3,000 a year, please: the rotating outer half of a hub-motor wheel, which also closes the motor against water. Two wheels carry a 188 kg floor robot, so allow 922 N on one, and 20 N m.

Positions are in mm outward from the robot's middle plane. A bonded rubber tyre, 150 outside, sits on a 130 rim from 229 to 280 and on a 120 step from there to 284. Inside, a magnet ring of 111.94 outside diameter lies at 244 to 272, and the fixed windings reach 276. A 6002 bearing (32 outside) runs at 279 to 288 on the end of a fixed axle, and its outer ring turns under load. On the inner side, at 229, a cover with a 112 spigot closes the wheel, held by six M4 × 14 screws on a 121 circle; each passes 6 mm of cover. A body panel begins at 304.

Rim, magnet seat and bearing seat must run true to each other, so one piece is turned and bored from 6061-T6 bar in two chuckings. Aluminium suits because the magnet ring brings its own steel. Anodising protects it from floor water.

The bore is 112 mm and 49 mm deep, ending at 278 mm, 2 mm beyond the windings. Under the 130 mm rim this leaves a wall of 9 mm. The six M4 threads lie in its middle, with 2.5 mm of metal on each side of the 4 mm hole. Holes are 12 mm deep, tapped for 10 mm; the screws reach 14 − 6 = 8 mm in.

The bearing bore is 31.98 mm: its outer ring turns under load and would creep in a loose seat. Behind it the end stays closed by a cap 2.5 mm thick, so the outer side needs no seal.

The outside steps from 120 down to 96 and 43 mm and ends at 292 mm, 12 mm short of the panel.

The model, in build123d:

```python
"""Wheel shell."""

import math
from build123d import *

SUB = Mode.SUBTRACT
Z = Vector(0, 0, 1)


def xy(z=0):
    return Plane.XY.offset(z)


def sin(a):
    return math.sin(math.radians(a))


def cos(a):
    return math.cos(math.radians(a))


def tan(a):
    return math.tan(math.radians(a))


def facing(point, way, across=None):
    """A place at point whose z runs along way."""
    return Plane(origin=Vector(point), z_dir=Vector(way), x_dir=across and Vector(across)).location


def outline(*corners):
    """A flat face through corners (u, v) or (u, v, radius)."""
    pts, ends = [Vector(c[0], c[1]) for c in corners], []
    for k, c in enumerate(corners):
        a, b = (pts[k - 1] - pts[k]).normalized(), (pts[(k + 1) % len(pts)] - pts[k]).normalized()
        r, half = c[2] if len(c) > 2 else 0, a.get_angle(b) / 2
        ends.append((pts[k] + a * (r / tan(half)), pts[k] + (a + b).normalized() * (r / sin(half) - r), pts[k] + b * (r / tan(half))) if r else (pts[k],))
    edges = []
    for this, following in zip(ends, ends[1:] + ends[:1]):
        edges += [Edge.make_three_point_arc(*this)] if len(this) > 1 else []
        edges += [Edge.make_line(this[-1], following[0])] if (this[-1] - following[0]).length > 1e-6 else []
    return Face(Wire(edges))


def turned(*corners):
    """A body of revolution about z through corners (diameter, z) or (diameter, z, radius)."""
    return Solid.revolve(Plane.XZ * outline(*[(c[0] / 2, *c[1:]) for c in corners]), 360, Axis.Z)


def bore(places, d, depth=None):
    """Holes down the -z of each place, from 0.5 above it, in the part that is being built."""
    add([place * Solid.make_cylinder(d / 2, (depth or 12) + 0.5, xy(-(depth or 12))) for place in places], mode=SUB)


def ring(d, count, z=0, start=0):
    return [(d / 2 * cos(start + 360 * k / count), d / 2 * sin(start + 360 * k / count), z) for k in range(count)]


def on(points, way=Z):
    return [facing(p, way) for p in points]


SHELL_Z = 229
FACE_Z = 284
RIM_D = 130
ROTOR_D = 112
COVER_PCD = 121
SEAT_GRIP = 0.02
SHELL_OUT = [(RIM_D - 1, SHELL_Z), (RIM_D, SHELL_Z + 0.5), (RIM_D, 280), (120, 280), (120, FACE_Z), (96, FACE_Z), (96, 286), (93, 287.5), (43, 287.5), (43, 291), (41, 292)]
SHELL_IN = [(ROTOR_D + 1, SHELL_Z), (ROTOR_D, SHELL_Z + 0.5), (ROTOR_D, 278), (33, 278), (32 - SEAT_GRIP, 278.5), (32 - SEAT_GRIP, 288), (26, 288), (26, 289.5)]

with BuildPart() as shell:
    add(turned(*SHELL_OUT, (0, SHELL_OUT[-1][1]), (0, SHELL_IN[-1][1]), *SHELL_IN[::-1]))
    bore(on(ring(COVER_PCD, 6, SHELL_Z), -Z), 4, 12)

result = shell.part
```
